Two levers in a switch drive swing on fixed steel posts between a pair of frame plates. Something must keep each lever at its own end of the post.

- Plates: 72 mm apart, inside faces.
- Post: 9.96 mm in diameter, running from plate to plate.
- Lever hub: 30 mm long, beside one plate, with a flat end at least 15 mm across.
- The lever must turn freely, with 0.5 to 1 mm of end play in all.
- There is only a light sideways push. The part may turn or stand still.
- Dry cabinet air, with some grease about.
- It goes on over the free end of the post during assembly.
- Two per switch, 6,000 a year.

What is left beside the hub is 72 - 30 = 42 mm. A length of 41.3 mm gives 0.7 mm of end play, in the middle of the range, so ordinary sawing tolerance is enough.

The part carries almost nothing, so turning it from bar would only make chips. I saw it from precision steel tube of 14 mm outside and 11 mm bore, tumble off the burrs that would scrape the hub, and zinc-plate it.

The bore clears the post by about 0.5 mm all round. It slips on easily and needs no reaming. The outside stays within the hub's 15 mm face, so the whole ring, 1.5 mm wide, bears on it. Both ends are alike, and it can go on either way round.

The model, in FreeCAD:

```python
"""Spacer tube."""

import FreeCAD as App
import Part
from FreeCAD import Vector

TUBE_L = 41.3
SPACER_TUBE = (14, 11)


def tube(outer, bore, length):
    return Part.makeCylinder(outer / 2, length).cut(Part.makeCylinder(bore / 2, length))


result = tube(*SPACER_TUBE, TUBE_L)
Part.show(result)
```
